Under one end of a loose steel lever, 2 mm thick and 37 mm wide, sits a cross bar. Two solid round-head rivets, 5 × 16 mm and 17 mm apart about the bar's middle, hold it, with their heads on the lever. The bar's opposite face must stay flush, with nothing standing out. The cabinet that the lever belongs to asks for a 4 mm hole through the bar, parallel to the rivets and 28 mm from the middle, and for ends that stand out beyond the lever on both sides, up to 40 mm from the middle. The yearly need is 2,000, for dry indoor use under handling loads.

Square bar needs no machining on its faces, so I saw 12 mm S235 to 70 mm. Each end then stands 16.5 mm beyond the lever's body, and the 4 mm hole keeps 5 mm of metal to the end.

The rivets settle the thickness. A 16 mm shank through 2 mm of lever and 12 mm of bar leaves 2 mm to form the tail. For a flush face that metal must go into a countersink: 8.5 mm wide at 90°, it is 1.7 mm deep and takes about 30 mm³ round the shank. The 2 mm of shank holds 39 mm³, and the rest helps to fill the 5.1 mm hole.

All three holes are drilled in one jig, so the pitch matches the lever. The bar is tumbled and zinc plated before riveting.

The model, in FreeCAD:

```python
"""Lever bar."""

import FreeCAD as App
import Part
from FreeCAD import Vector

BAR, BAR_L, BAR_HOLE_X, BAR_HOLE_D = 12, 70, 28, 4
RIVET_HOLE_D = 5.1
RIVET_PITCH = 17
RIVET_SINK = 8.5

result = Part.makeBox(BAR_L, BAR, BAR, Vector(-BAR_L / 2, -BAR / 2, -BAR))

for x in (-RIVET_PITCH / 2, RIVET_PITCH / 2):
    base = Vector(x, 0, -BAR)
    hole = Part.makeCylinder(RIVET_HOLE_D / 2, BAR, base)
    # 90 degree countersink: as deep as its radius
    sink = Part.makeCone(RIVET_SINK / 2, 0, RIVET_SINK / 2, base)
    result = result.cut(hole.fuse(sink))

result = result.cut(Part.makeCylinder(BAR_HOLE_D / 2, BAR, Vector(BAR_HOLE_X, 0, -BAR)))

Part.show(result)
```
